Mains wiring and up to 1.6 kV lie behind the control panel of a benchtop coater, and a pin could reach them through the 0.5 mm gap round the panel's edge; a support is needed that bears the panel and blocks this gap. Measured from its middle, the panel is 339 × 139 mm and 1.5 thick, takes M4 screws from the front at ±164 mm across and ±45 up, and has instruments behind it that reach 144 mm to either side and 61 up or down. The cabinet's side walls stand 178.5 mm out on each side, its roof 78.5 above and a tray's rim 76 below, an M4 earth stud goes on the rear at 164 right and 18 up, and the load is the panel's weight and fingers on its keys, in 200 machines a year.

One flat frame can do both jobs if it overlaps the panel's edge from behind. I laser cut it from 1.5 mm DC01, 357 × 149 mm outside with an opening of 311 × 131 mm, and weld it between the cabinet's sides.

It reaches 14 mm behind the panel at the sides and 4 mm at top and bottom, and runs on 9 and 5 mm beyond the panel's edge. A pin pushed through the gap meets steel.

The stiles are 23 mm wide because they carry the fixings: four 5.4 mm holes for pressed-in M4 nuts, since 1.5 mm of sheet would give a tapped hole two turns. The right one also has room for the earth stud. The rails only close the gap, so 9 mm is enough, and they stay 4.5 mm clear of the instruments. The lower one passes the tray's rim by 1.5 mm.

The part in FreeCAD (millimetres):

```python
"""Panel seat."""

import FreeCAD as App
import Part
from FreeCAD import Vector

WIDTH = 360
HEIGHT = 170
SHEET, BEND_R = 1.5, 1.5  # steel sheet and its inside radius
FOLD = SHEET + BEND_R
FRAME = 10
SILL_H = 20
OPENING_H = HEIGHT - FRAME - SILL_H
PANEL_SCREW_PITCH = (328, 90)
SEAT_STILE, SEAT_RAIL = 23, 9  # sides, and top and bottom, of the panel's seat
CLINCH = {2.5: (4.2, 6.3, 1.5), 3: (4.2, 6.3, 1.5), 4: (5.4, 7.9, 2), 5: (6.4, 8.7, 2)}  # hole, body, height


def rounded_plate(width, height, radius):
    """A plate of the sheet's thickness, centred on the origin, with rounded corners."""
    plate = Part.makeBox(width, height, SHEET, Vector(-width / 2, -height / 2, 0))
    corners = [e for e in plate.Edges if e.BoundBox.ZLength > SHEET / 2]
    return plate.makeFillet(radius, corners)


seat = rounded_plate(WIDTH - 2 * SHEET, OPENING_H + SEAT_RAIL, 2)
seat = seat.cut(rounded_plate(WIDTH - 2 * (SHEET + SEAT_STILE), OPENING_H - SEAT_RAIL, FOLD))
for x in (-PANEL_SCREW_PITCH[0] / 2, PANEL_SCREW_PITCH[0] / 2):
    for y in (-PANEL_SCREW_PITCH[1] / 2, PANEL_SCREW_PITCH[1] / 2):
        seat = seat.cut(Part.makeCylinder(CLINCH[4][0] / 2, SHEET, Vector(x, y, 0)))

result = seat
Part.show(result)
```
